A lift motor sits on top of a drone's tail boom in a two-part clamp. The upper half exists; this job is the lower half, 2,000 a year.

Zero is where the rotor's upright axis crosses the boom's axis. The boom is a carbon tube, 14 mm across with a 1 mm wall, and has a 3.05 mm hole in its underside, 32 mm ahead of zero. The upper half is 21 mm wide from 68 mm ahead, and ends round the rotor's axis in a circle of 31 mm. Its parting face lies 0.2 mm above the boom's axis. It has pilot holes for 2.2 x 9.5 mm tapping screws 11.2 mm either side of the boom, at zero and 63.5 mm ahead.

The motor lifts the upper half with 14 N, so your half must hold it down. It must also keep the motor upright on the boom. A speed controller hangs in the upper half, 23 to 51 mm ahead, and its warm air has to get out below.

Thrust pulls the upper half off the boom, so this half works as a stirrup: four screws hang it from the upper half, and it bears on the tube from below. The two screws beside the rotor's axis take nearly all of the 14 N, about 7 N each.

I mould it in glass-filled nylon as a shell with walls of 1.6 mm, 2.1 mm in front, that follows the upper half's outline and ends 11 mm below the boom's axis. The tube lies in round seats cut into the front wall, a 1.3 mm rib 17 mm ahead of the rotor, and the round rear wall. Rib and rear wall stand either side of the thrust line.

The parting face stays 0.2 mm below the boom's axis. That leaves 0.4 mm between the halves, so the screws squeeze the tube before the faces can touch.

Screw heads sink into 5.3 mm wells with 2 mm of nylon above them. The bosses round the two front wells stand partly outside the shell, where they narrow downward by 0.6°. Carried on inside, that slope would catch the mould's core by 0.1 mm, so their inner faces narrow upward by 0.6° instead, from 7.9 mm across at the floor. A 3 mm peg stands 1.6 mm up into the boom's hole and keeps the motor upright. Two slots, 2.4 x 34 mm, let the air out.

The part in OpenSCAD (millimetres):

```openscad
// Rear mount bottom. The brief's zero lies at (0, 397, 48) here; X runs across the boom, Y aft and Z up.

$fn = 96;

DRAFT = 1.0;
WALL = 1.6;
BOOM_Z = 48;
BOOM_D = 14;
ROTOR_Y = 397;
MOUNT_FROM = 329;
MOUNT_HALF = 10.5;
MOUNT_R = 15.5;
MOUNT_BOTTOM = 37;
MOUNT_GAP = 0.4;
MOUNT_SCREWS = [for (y = [MOUNT_FROM + 4.5, ROTOR_Y], side = [1, -1]) [side * 11.2, y]];
BOOM_PEG = 365;

start = BOOM_Z - MOUNT_GAP / 2;
end = MOUNT_BOTTOM;
eps = 0.01;


// An upright cylinder from the level z0 to the level z1, up or down, or a cone that narrows by the taper toward z1.
module rod(x, y, z0, z1, d, taper = 0) {
    h = abs(z1 - z0);
    d_end = d - 2 * h * tan(taper);
    translate([x, y, min(z0, z1)])
        cylinder(h = h, d1 = z1 > z0 ? d : d_end, d2 = z1 > z0 ? d_end : d);
}

// A box with rounded corners from the level z0 to the level z1, up or down, that narrows by the taper on its way.
module block(x0, x1, y0, y1, z0, z1, radius, taper = 0) {
    hull()
        for (x = [x0 + radius, x1 - radius], y = [y0 + radius, y1 - radius])
            rod(x, y, z0, z1, 2 * radius, taper);
}

// The rear motor's clamp below the boom's axis; with a wall and a floor, the room inside it.
module mount_body(wall = 0, floor = 0, over = 0) {
    block(wall - MOUNT_HALF, MOUNT_HALF - wall, MOUNT_FROM + 1.3 * wall, ROTOR_Y,
          start + over, end + floor, 1, DRAFT);
    rod(0, ROTOR_Y, start + over, end + floor, 2 * (MOUNT_R - wall), DRAFT);
}

module boom_seat() {
    translate([0, MOUNT_FROM - 3, BOOM_Z])
        rotate([-90, 0, 0])
            cylinder(h = ROTOR_Y + MOUNT_R + 6 - MOUNT_FROM, d = BOOM_D);
}

// A wall across the room, narrowing upward.
module bulkhead() {
    size = [19.2, 1.3];
    h = start - end - 1;
    less = 2 * h * tan(0.6);
    translate([0, 379.5 + size[1] / 2, end + 1])
        linear_extrude(height = h, scale = [1 - less / size[0], 1 - less / size[1]])
            square(size, center = true);
}

module screw_boss(x, y) {
    if (y < ROTOR_Y) {  // partly outside the shell: narrows upward inside, off the core, and downward outside
        intersection() {
            rod(x, y, end + 1, start, 7.9, 0.6);
            mount_body(WALL / 2, WALL / 2, eps);  // the two slopes meet within the wall
        }
        difference() {
            rod(x, y, start, end, 7.9, 0.6);
            mount_body(WALL / 2, WALL / 2, eps);
        }
    } else {
        rod(x, y, end + 1, start, 7.9, 0.6);
    }
}

module screw_hole(x, y) {
    rod(x, y, end - eps, start - 2, 5.3, DRAFT);
    rod(x, y, end - eps, start + eps, 2.4);
}


difference() {
    union() {
        difference() {
            mount_body();
            mount_body(WALL, WALL, eps);
        }
        bulkhead();
        for (p = MOUNT_SCREWS)
            screw_boss(p[0], p[1]);
    }
    for (p = MOUNT_SCREWS)
        screw_hole(p[0], p[1]);
    boom_seat();
    for (x = [5.5, -5.5])  // the speed controller's air leaves here
        block(x - 1.2, x + 1.2, 342, 376, end - 1, end + 2.5, 1, DRAFT);
}
rod(0, BOOM_PEG, end + 1, BOOM_Z - BOOM_D / 2 + 1.6, 3, 0.6);  // keeps the motor upright
```
